- Rear bearing plate of a small gauge movement: it carries the back pivots of two shafts and ties two pillars together.
- Datum: pointer spindle at (0, 0); x right, y up.
- Spindle pivot: 2.15 mm at (0, 0).
- Sector arbor pivot: 2.15 mm at (26.19, 10.05). The shafts are geared together with module 0.3 teeth, so their distance of 28.05 mm matters.
- Pivot play: 0.03 to 0.1 mm.
- Pillars: 3.5 mm bodies with 2.0 mm pegs, at (-11.67, -4.48) and (16.56, 0.83).
- Pivots reach 1.5 mm back from the plate's front face.
- Room: a pressure tube surrounds the movement, its inside a circle of radius 29.5 mm about (0, 11).
- Loads are below 1 N, in glycol.
- 20,000 a year.

Hole position matters more than strength. The plate is stamped from 1 mm brass C260, and both pivot holes are then reamed to 2.2 mm in one jig. That holds the 28.05 mm gear distance and gives 0.05 mm of play. The pivots pass through with 0.5 mm to spare.

The outline is the triangle through the two pillars and the arbor, widened by 2.4 mm all round. The spindle lies on its long edge. This leaves 1.3 mm of metal beside each pivot hole, more than the sheet's thickness, so the punch does not tear it. At the arbor the edge stays 0.9 mm inside the pressure tube.

The pillar holes are 2.1 mm, an easy fit for the pegs, which are staked over behind the plate.

The model, in build123d:

```python
"""Back plate."""

from math import cos, radians, sin
from build123d import *

M3_HOLE = 3.2
MODULE = 0.3
PINION_TEETH = 11
SECTOR_TEETH = 176
SECTOR_A = 21
SECTOR_REST = -4.5 * 360 / SECTOR_TEETH
SPOKE_W = 2.4
OVERRUN, STOP_ARM = 19.2, 13  # the sector's swing until its spoke meets the second pillar, and where
PLATE_T = 1
BACK_EDGE = 2.4
PILLAR_D = 3.5
PEG_D = 2
PIVOT_HOLE = 2.2
STAKE_PLAY = 0.1
HAIR_T = 0.1
HAIR_R = 4.4
HAIR_PITCH = 0.9
HAIR_ARCS = 15


def polar(r, angle):
    return Vector(r * cos(radians(angle)), r * sin(radians(angle)))


ARBOR = polar(MODULE * (PINION_TEETH + SECTOR_TEETH) / 2, SECTOR_A)
HOOK_R = (PILLAR_D + HAIR_T) / 2
HAIR_RADII = [HAIR_R + i * HAIR_PITCH / 2 for i in range(HAIR_ARCS)]
PILLARS = [polar(-HAIR_RADII[-1] - HOOK_R, SECTOR_A),
           ARBOR - Vector(STOP_ARM, (SPOKE_W + PILLAR_D) / 2).rotate(Axis.Z, SECTOR_A + SECTOR_REST + OVERRUN)]
edge = BACK_EDGE
mounts = []

with BuildPart() as sheet:
    with BuildSketch():
        Polygon(PILLARS[0], *(mounts or PILLARS[1:]), ARBOR, align=None)
        offset(amount=edge)
    extrude(amount=PLATE_T)
    for d, places in ((PIVOT_HOLE, [(0, 0), ARBOR]), (PEG_D + STAKE_PLAY, PILLARS), (M3_HOLE, mounts)):
        if places:
            with Locations(places):
                Hole(d / 2)

result = sheet.part
```
